- Rear deck of a mobile robot that carries totes; 50 a year. Datum: platform centre, y to the rear.
- It lies on an 8 mm steel top plate and must bridge an open battery hatch in it, 312 mm wide, y 81 to 455.
- Load: 3,900 N, through three rails across it at y = 160, 320 and 480. Their M8 screws pass through at x = ±230 into the top plate.
- Tote guides are held by M6 screws, also into the top plate, at (±256.5, 128.5), (±291.5, 163.5), (±291.5, 476.5) and (±256.5, 511.5).
- A cabinet's back stands at y = 98. The top plate ends at x = ±450 and y = 600, with 78 mm corners; between x = ±222 its end steps in to y = 537, and from there it slants out to y = 600 at x = ±308.
- An arm reaches out over the front, so the tail needs weight: at least 15 kg here.
- It comes off to change the battery.

Two needs point the same way: bridge the hatch and weigh something. A plain 6 mm S235 plate does both, and comes off the laser finished but for deburring and paint.

With all 3,900 N spread over the hatch, and no help from the rails, the bending is 3,900 × 0.312/8 = 152 N m. The deck covers 351 mm of the hatch's length, so that's 72 MPa, and the plate sags about 1 mm. In 4 mm aluminium it would sag about 12 mm.

The plate measures 896 x 494 mm and weighs about 19 kg. It follows the top plate's outline 2 mm inside, so no edge stands out, and starts 6 mm behind the cabinet.

Six Ø9 and eight Ø6.6 holes let the rails' and guides' screws pass into the top plate. The deck has no fasteners of its own: with those screws out, nothing holds it down.

A plain plate would leave nothing to lift it by: its 19 kg lie flat on the top plate, with no edge that fingers can get under. So it has two hand slots, 100 x 30 mm, lengthwise along x and centred at x = ±90, y = 320. There the open hatch leaves room for fingers, 49 mm down to the battery, and the middle rail covers the slots in use. Their edges are well broken before painting, since hands carry the deck by them. At their inner ends the bending is 142 N m; even with the full 30 mm gone there, the stress beside them is 74 MPa.

Before the deck comes off, the arm must be emptied and drawn in. Deck and battery (28 kg) hold the tail down with about 340 N m about the front castors, and an arm stretched ahead with 25 kg leaves only 270 N m to spare: without them the robot can tip.

The part in CadQuery (millimetres):

```python
"""Load deck. Steel plate: it spans the battery's hatch, and holds the tail down when the arm reaches ahead."""

import math
import cadquery as cq

CLEAR = {2: 2.4, 3: 3.4, 4: 4.5, 5: 5.5, 6: 6.6, 8: 9, 10: 11}
HALF_W = 450
HALF_L = 600
END_Y = 537
LOBE = [(222, END_Y, 50), (308, HALF_L, 70)]  # where the recessed end swings out to a corner
CORNER_R = 78
LOAD_DECK = dict(y=102, t=6, rail_ys=(160, 320, 480), bolt_x=230)
HAND_SLOT = dict(x=90, l=100, w=30)  # to lift the deck by: over the battery's hatch, and covered by the middle rail
GUIDE = dict(tote=(600, 400), play=1.5, foot=20, screw=45)  # for a 600 x 400 Euro container
INSET = 2  # from the platform's outline to the deck's edge


def other_side(corners):
    return [(-c[0], *c[1:]) for c in corners[::-1]]


DECK_BOLTS = [(x, y) for y in LOAD_DECK["rail_ys"] for x in (-LOAD_DECK["bolt_x"], LOAD_DECK["bolt_x"])]
GUIDE_HOLES = [(-GUIDE["screw"], -GUIDE["foot"] / 2), (-GUIDE["foot"] / 2, -GUIDE["screw"])]  # from the tote's corner
GUIDE_SCREWS = [
    (
        sx * (GUIDE["tote"][0] / 2 + GUIDE["play"] + x),
        LOAD_DECK["rail_ys"][1] + sy * (GUIDE["tote"][1] / 2 + GUIDE["play"] + y),
    )
    for sx, sy in ((1, 1), (-1, 1), (-1, -1), (1, -1))
    for x, y in GUIDE_HOLES
]
HAND_SLOTS = [(x, LOAD_DECK["rail_ys"][1]) for x in (-HAND_SLOT["x"], HAND_SLOT["x"])]

# corners (x, y, radius) of the deck's edge
(inner_x, inner_y, inner_r), (outer_x, outer_y, outer_r) = LOBE
shift = INSET * math.tan(math.atan2(outer_y - inner_y, outer_x - inner_x) / 2)
half = [
    (HALF_W - INSET, LOAD_DECK["y"] + INSET, 12 - INSET),
    (HALF_W - INSET, HALF_L - INSET, CORNER_R - INSET),
    (outer_x + shift, outer_y - INSET, outer_r - INSET),
    (inner_x + shift, inner_y - INSET, inner_r + INSET),  # the hollow corner
]
corners = half + other_side(half)

deck = cq.Workplane("XY").polyline([(x, y) for x, y, r in corners]).close().extrude(LOAD_DECK["t"])
for x, y, r in corners:
    deck = deck.edges(cq.selectors.NearestToPointSelector((x, y, LOAD_DECK["t"] / 2))).fillet(r)

result = (
    deck
    .pushPoints(DECK_BOLTS).circle(CLEAR[8] / 2).cutBlind(LOAD_DECK["t"])
    .pushPoints(GUIDE_SCREWS).circle(CLEAR[6] / 2).cutBlind(LOAD_DECK["t"])
    # hand slots
    .pushPoints(HAND_SLOTS).slot2D(HAND_SLOT["l"], HAND_SLOT["w"]).cutBlind(LOAD_DECK["t"])
)
```
